The gearbox of a robot vacuum's brush roller needs a lid that also carries one end of the output gear. Positions are along the line of shafts from the motor's axis; heights are from the case's mounting face.

- Close the open rim of the case at 12 mm. The rim follows radii of 15.4, 18.6 and 18.2 mm round shafts at 0, 20.4 and 43.2 mm.
- Use the case's three screw bosses for 2.2 mm screws, at (-10.5, 0) and (31.6, ±20.6).
- Support the far end of the 2 mm idler pin at 20.4 mm. The pin runs from 0 to 14 mm. It is bought to ISO 2338, so its length may be out by 0.5 mm, and the roller's carrier closes the hole behind it.
- Hold a 684 bearing (9 mm outside, 4 mm wide) at 43.2 mm, from 12 to 16 mm. It takes about 12 N when the roller jams.
- A fixed wall stands at 18.8 mm, and under it the edge of the chassis floor at 17.5 mm, right beside the output shaft. The gearbox moves up and down beside them, with 0.2 mm of sideways play.
- Dust and damp air surround it.

A flat plate does most of this work: 2 mm of moulded PA6 in the outline of the case, with three screw holes. Everything else is a local bump on it.

At the output shaft a 12.6 mm boss holds the bearing. Nylon swells as it takes up damp, so a press fit would change with the weather. The seat is therefore 0.15 mm larger than the bearing, which is bonded in. It is straight for 2.8 mm and then flares by 4° to lead the bearing in, and a 1 mm shoulder takes its end. That shoulder is a ring with a 7.4 mm opening, so dust reaches the bearing's face. A plain 684 is unsealed and only 2.5 mm wide, so it would let the dust in and leave 1.5 mm of the seat empty. The bearing is therefore the sealed 684-2RS, which is 4 mm wide.

The idler pin enters a 2.05 mm hole through the plate, so it is held at both ends and doesn't lean under load. A small cap, 1 mm thick, closes that hole and keeps the pin from working out. A pin that is 0.5 mm too long ends at 14.5 mm, and if the hole stopped at the plate's face, at 14 mm, it would hold the lid off the rim. So the hole goes on to 14.6 mm, and the cap rises to 15.6 mm.

The bearing's boss is the highest point at 17 mm, which leaves 1.8 mm to the wall but only 0.5 mm to the floor's edge. Sideways play takes 0.2 mm of that, and chassis and carrier, each moulded to about 100 mm from the robot's middle, can vary by more than the 0.3 mm left. The chassis's designer is therefore asked to cut the floor's edge back by 1 mm beside the boss before the moulds are made, which leaves 1.3 mm for this. All features face along one pull, so the mould needs no slides.

CAD program (CadQuery, mm):

```python
"""Roller gear cover."""

from math import acos, cos, degrees, radians, sin, tan
import cadquery as cq

WALL = 2.0
DRAFT = 1.0
SMALL_BOSS_D = 5.0
SMALL_CLEAR_D = 2.4
LAND = 2.8
LEAD_IN = 4
GLUE = 0.15
ROLLER_STAGES = ((0.6, 16, 52), (0.8, 20, 37))  # 6 to 1
ROLLER_SHAFTS = [sum(m * (a + b) / 2 for m, a, b in ROLLER_STAGES[:k]) for k in range(3)]
CASE_H = 12
GEAR_PIN_D = 2
PIN_ROOM = 0.6  # beyond the plate, for a gear pin that is up to 0.5 too long
DRIVE_RADII = (15.4, 18.6, 18.2)
DRIVE_SCREWS = [(-10.5, 0), (31.6, 20.6), (31.6, -20.6)]
STUB_BEARING = (4, 9, 4)


def polar(r, angle, centre=(0, 0)):
    return centre[0] + r * cos(radians(angle)), centre[1] + r * sin(radians(angle))


def hull(plane, *circles):
    """The outline of a taut band round three circles (x, radius) that lie along the x axis."""
    (x0, r0), (x1, r1), (x2, r2) = circles
    a = degrees(acos((r0 - r1) / (x1 - x0)))
    b = degrees(acos((r1 - r2) / (x2 - x1)))
    return (
        plane.moveTo(*polar(r0, -a, (x0, 0)))
        .threePointArc((x0 - r0, 0), polar(r0, a, (x0, 0)))
        .lineTo(*polar(r1, a, (x1, 0)))
        .threePointArc(polar(r1, (a + b) / 2, (x1, 0)), polar(r1, b, (x1, 0)))
        .lineTo(*polar(r2, b, (x2, 0)))
        .threePointArc((x2 + r2, 0), polar(r2, -b, (x2, 0)))
        .lineTo(*polar(r1, -b, (x1, 0)))
        .threePointArc(polar(r1, -(a + b) / 2, (x1, 0)), polar(r1, -a, (x1, 0)))
        .close()
    )


def level(z):
    return cq.Workplane("XY", origin=(0, 0, z))


def socket(d, x, bottom, mouth):
    """Straight where it grips, then flared as a lead-in."""
    knee = bottom - LAND
    flare = (knee - mouth) * tan(radians(LEAD_IN))
    return (
        cq.Workplane("XZ", origin=(x, 0, 0))
        .polyline([(0, mouth), (d / 2 + flare, mouth), (d / 2, knee), (d / 2, bottom), (0, bottom)])
        .close()
        .revolve(360, (0, 0), (0, 1))
    )


roller, (_, seat, width) = (ROLLER_SHAFTS[-1], 0), STUB_BEARING
pin = (ROLLER_SHAFTS[1], 0)
top = CASE_H + WALL

lobe_d = SMALL_BOSS_D + 0.4
lobes = (
    level(CASE_H)
    .pushPoints([(x, 0.75 * y) for x, y in DRIVE_SCREWS[1:]])
    .slot2D(0.5 * DRIVE_SCREWS[1][1] + lobe_d, lobe_d, 90)
    .extrude(WALL)
)

cover = (
    hull(level(CASE_H), *zip(ROLLER_SHAFTS, DRIVE_RADII))
    .extrude(WALL)
    .union(lobes)
    .cut(level(CASE_H).pushPoints(DRIVE_SCREWS).circle(SMALL_CLEAR_D / 2).extrude(WALL))
    # a pip closes the hole of the gear pin
    .union(level(top).center(*pin).circle((GEAR_PIN_D + 2) / 2).extrude(PIN_ROOM + 1))
    .cut(level(CASE_H).center(*pin).circle((GEAR_PIN_D + 0.05) / 2).extrude(WALL + PIN_ROOM))  # goes on into the cap
    .union(level(top).center(*roller).circle((seat + 3.6) / 2).extrude(width + 1 - WALL, taper=DRAFT))
    .cut(socket(seat + GLUE, roller[0], CASE_H + width, CASE_H))  # the sealed 684-2RS bearing is bonded into this seat
    .cut(level(CASE_H + width).center(*roller).circle((seat - 1.6) / 2).extrude(1))
)

result = cover
```
